- One of two buffers that stop a slide's table before its drive parts reach the end plate.
- Datum: plate face z = 0, buffer axis, "up" as mounted.
- The table's flat face must first touch at z = 24, and it covers only what lies more than 2 above the axis.
- Below the axis the buffer faces a guide block, whose grease nipple stands 4.4 ahead of the table's face. The nipple must not be hit.
- Seat: blind, 15.9 across, 5 deep, groove 16.8 across over the last 2.5. In its floor is a hole 3.3 across and 2.5 deep, 5.3 above the axis.
- Stall load 1,130 N on each. Under it the buffers may give 2 at most, so that the guide blocks' end seals stay on their rails.
- Greasy, indoors. 6,000 a year.

Only the upper half does the stopping, so the lower half can get out of the way. Its tip is stepped back 8, to z = 16. That leaves 3.6 to the nipple at first touch. The inner corner of the step has a 1.5 radius, as the upper half bends there.

The step must stay down, so a 3 mm peg on the plug's end drops into the hole in the seat's floor. A 16.6 barb snaps into the groove and holds the buffer.

It is injection moulded in TPU. A column this long gives more than a short one of the same grade, so I choose 60 Shore D. I expect about 1.6 mm of squeeze at 1,130 N, to be tested against the 2 allowed.

The body is 16 across with half a degree of draft. A 6.5 core runs 17 deep from the plug, which avoids a thick lump and leaves 4 mm of material under the step.

The model, in CadQuery:

```python
"""Long bumper. Its +X half points up, and meets the table."""

import math
import cadquery as cq

LEAD_IN = 0.5  # the plug's end is so much smaller than the seat, on the radius
BUMPER_D = 16
BUMPER_R = 1
BUMPER_DRAFT = 0.5
LONG_BUMPER = 24
BUMPER_STEP = 8  # the lower half of a long bumper's tip stands back from the block's seal and nipple
BUMPER_SEAT_D, BUMPER_SEAT = 15.9, 5
BARB_D, BARB_L, BARB_LAND = 16.6, 2.3, 0.4
BUMPER_CORE_D = 6.5
LONG_CORE = 17
PEG_D, PEG_L, PEG_R = 3, 2, 5.3  # keeps the step down
INNER_DRAFT = 1.5


def slope(degrees):
    return math.tan(math.radians(degrees))


def bumper_blank(length, core_depth):
    """A polyurethane buffer along Z. Its plug lies under z = 0, is cored from there, and ends in a barb that snaps into the plate."""
    barb = BARB_L - BUMPER_SEAT
    plug = (
        cq.Workplane("XZ")
        .polyline([
            (0, 0),
            (BUMPER_D / 2, 0),
            (BUMPER_D / 2, barb),
            (BARB_D / 2, barb),
            (BARB_D / 2, barb - BARB_LAND),
            (BUMPER_SEAT_D / 2 - LEAD_IN, -BUMPER_SEAT),
            (0, -BUMPER_SEAT),
        ])
        .close()
        .revolve(360, (0, 0), (0, 1))
    )
    core = (
        cq.Workplane("XY")
        .workplane(offset=-BUMPER_SEAT)
        .circle(BUMPER_CORE_D / 2)
        .extrude(core_depth, taper=INNER_DRAFT)
    )
    return (
        cq.Workplane("XY")
        .circle(BUMPER_D / 2)
        .extrude(length, taper=BUMPER_DRAFT)
        .faces(">Z")
        .edges()
        .fillet(BUMPER_R)
        .union(plug)
        .cut(core)
    )


foot, lean = LONG_BUMPER - BUMPER_STEP, BUMPER_STEP * slope(INNER_DRAFT)
step = (
    cq.Workplane("XZ", origin=(0, BUMPER_D, 0))
    .polyline([
        (-BUMPER_D, foot),
        (-lean, foot),
        (0, LONG_BUMPER),
        (0, LONG_BUMPER + 1),
        (-BUMPER_D, LONG_BUMPER + 1),
    ])
    .close()
    .extrude(2 * BUMPER_D)
    .edges(cq.selectors.NearestToPointSelector((-lean, 0, foot)))
    .fillet(1.5 * BUMPER_R)
)
peg = (
    cq.Workplane("XY", origin=(PEG_R, 0, -BUMPER_SEAT))
    .workplane(invert=True)
    .circle(PEG_D / 2)
    .extrude(PEG_L, taper=2 * INNER_DRAFT)
)

result = bumper_blank(LONG_BUMPER, LONG_CORE).cut(step).union(peg)
```
